- The fastening patch under the tail of a brace strap. The strap goes round the limb, through a ring, and back onto its own loop-faced outside, where this patch grips.
- The strap is 40 mm wide and 1.5 mm thick. The shortest tail is 108 mm, measured from the ring's fold to its end.
- The patch must pass the ring's slot, 41 × 8 mm, together with the strap.
- Pull: 350 N in the strap, halved by the ring, so 175 N of shear on the patch.
- Hook on loop holds about 8 N/cm² in shear.
- When the strap is drawn snug, up to 10 mm of the patch's length may find no loop face under it.
- It closes on a curve of about 80 mm radius and is opened daily, often wet with sweat.
- 4,500 a year, three to a brace.

Shear area settles the size. 175 N at 8 N/cm² needs 22 cm². The patch is 36 mm wide, which leaves 2 mm of strap on each side, so no hooks reach past the edge to scratch skin or catch clothing.

It is 90 mm long. With 10 mm of that off the loop face, 80 × 36 mm = 28.8 cm² still grips and holds 230 N, about 1.3 times the pull. The shortest tail, 108 mm, has room for it.

The material is 1 mm hook tape. With the strap it makes 2.5 mm, which passes the 8 mm slot easily and bends to the 80 mm curve without help. It is drawn in that closed curve but cut flat.

A plain rectangle is enough. The laser cuts it to length and seals its ends, and it is then sewn to the strap.

The model, in FreeCAD:

```python
"""Hook tab."""

from math import degrees
import FreeCAD as App
import Part
from FreeCAD import Vector

STRAP_T = 1.5
HOOK_L = 90
HOOK_W = 36
HOOK_T = 1
HOOK_R = 80  # the bend on which a strap closes

radius = HOOK_R + (STRAP_T + HOOK_T) / 2
amount = degrees(HOOK_L / radius)

# The end of the tab, swept round the middle of the bend
corners = [
    Vector(0, -HOOK_T / 2, -HOOK_W / 2),
    Vector(0, HOOK_T / 2, -HOOK_W / 2),
    Vector(0, HOOK_T / 2, HOOK_W / 2),
    Vector(0, -HOOK_T / 2, HOOK_W / 2),
]
section = Part.Face(Part.makePolygon(corners + corners[:1]))

result = section.revolve(Vector(0, radius, 0), Vector(0, 0, 1), amount)
Part.show(result)
```
